One pin serves six pivots of a robot mower: four in the linkage that carries its cutting deck, and two caster axles. That makes 180,000 a year.

- Linkage: it turns in holes reamed to 6 H7. The outer cheeks measure up to 40.0 mm across and stand about 36.6 mm apart, centre to centre. The narrowest eye between them is 22 mm wide.
- Casters: holes of 6.2 mm, with cheeks 39.4 mm across.
- Worst load: 300 N across the pin through the 22 mm eye, when the deck meets a root and the wheels stall.
- It must go in from one side, stay put, and come out again for service.
- At most 5 mm may stand out beyond either cheek.
- Wet grass, fertiliser and hose water reach it.

Reamed 6 H7 holes set the diameter: 5.95 mm turns freely without letting the deck rattle, and still suits the looser caster holes.

Taking the eye in the middle, the worst place, the pin bends under 300 / 4 x (36.6 − 11) = 1.9 N m, which is 93 MPa. Stainless 304 carries that and resists the wet. At this number, cold heading from wire is the natural way to form shank and head together, with the groove rolled afterwards.

The 10 mm head is 2 mm thick and stops the pin on one side. The 5 mm groove for a retaining clip starts 40.2 mm from the head, so the widest cheeks keep 0.2 mm of play and are never clamped. Another 2 mm of shank beyond the groove backs the clip. The end has a 0.5 mm chamfer, to find the second cheek's hole.

CAD program (CadQuery, mm):

```python
"""Pivot pin."""

import cadquery as cq

PIN_D = 5.95
PIN_GRIP = 40.2
PIN_HEAD = 10
PIN_CLIP = (5, 11, 0.7)


def pin_section(d, grip, head, clip, tail):
    """A headed pin along z from under its head, with the groove of a DIN 6799 clip after grip."""
    r, groove, end = d / 2, clip[0], grip + clip[2] + 0.05
    return [(0, -2), (head / 2 - 0.4, -2), (head / 2, -1.6), (head / 2, 0), (r, 0), (r, grip), (groove / 2, grip), (groove / 2, end), (r, end), (r, grip + tail - 0.5), (r - 0.5, grip + tail), (0, grip + tail)]


PIN_SECTION = pin_section(PIN_D, PIN_GRIP, PIN_HEAD, PIN_CLIP, 2.8)

result = cq.Workplane("XZ").polyline(PIN_SECTION).close().revolve(360, (0, 0), (0, 1))
```
